Shampoo and conditioner stand in the corner of a machine, each in a 750 ml bottle. We need a holder that keeps a bottle in its place while the machine shakes a little, and lets a carer change it with one hand.

The bottle is 76 mm across with a flat base and weighs about 0.8 kg full. Take the floor under its centre as the datum. The floor is a steel plate with one M4 thread there, for a button-head screw 7.6 mm across and 2.2 high. A second holder stands 85 mm away, centre to centre. To come out, the bottle is lifted and then tilted through a door; it can rise 20 mm at most before it must clear the holder.

Spilt shampoo is normal. 40 a year.

The bottle needs only a low rim: at 0.8 kg its own weight holds it down. The rim is 20 mm high and the bottle stands at 8 mm, so it sits 12 mm deep and clears the holder after a lift of 14.

The bore is 76.8 mm, loose enough for a sticky bottle. The outside is 82 mm, which leaves 3 mm to the next holder. A chamfer at the mouth guides the bottle in.

One screw through the middle of a 3 mm floor holds the cup. Its head reaches 5.2 mm, so the bottle rests on a ring at 8 mm and never touches it. The space inside that ring also catches spilt drops.

I have it sintered in PA12. At 40 a year no mould pays, turning it from solid bar would waste most of the material, and nylon stands shampoo.

The model, in OpenSCAD:

```openscad
// Bottle cup.

$fn = 180;

clear_m4 = 4.5;  // clearance hole of an M4 screw

bottle_d = 76;
bottle_seat = 8;
bottle_cup_high = 20;

r = bottle_d / 2;
wall = 3;
floor_thick = 3;
play = 0.4;        // around the bottle
seat_wide = 8;
lead_in = 1;       // chamfer at the mouth

rotate_extrude()
    polygon([
        [clear_m4 / 2, 0],
        [r + wall, 0],
        [r + wall, bottle_cup_high],
        [r + play + lead_in, bottle_cup_high],
        [r + play, bottle_cup_high - lead_in],
        [r + play, bottle_seat],
        [r - seat_wide, bottle_seat],
        [r - seat_wide, floor_thick],
        [clear_m4 / 2, floor_thick]
    ]);
```
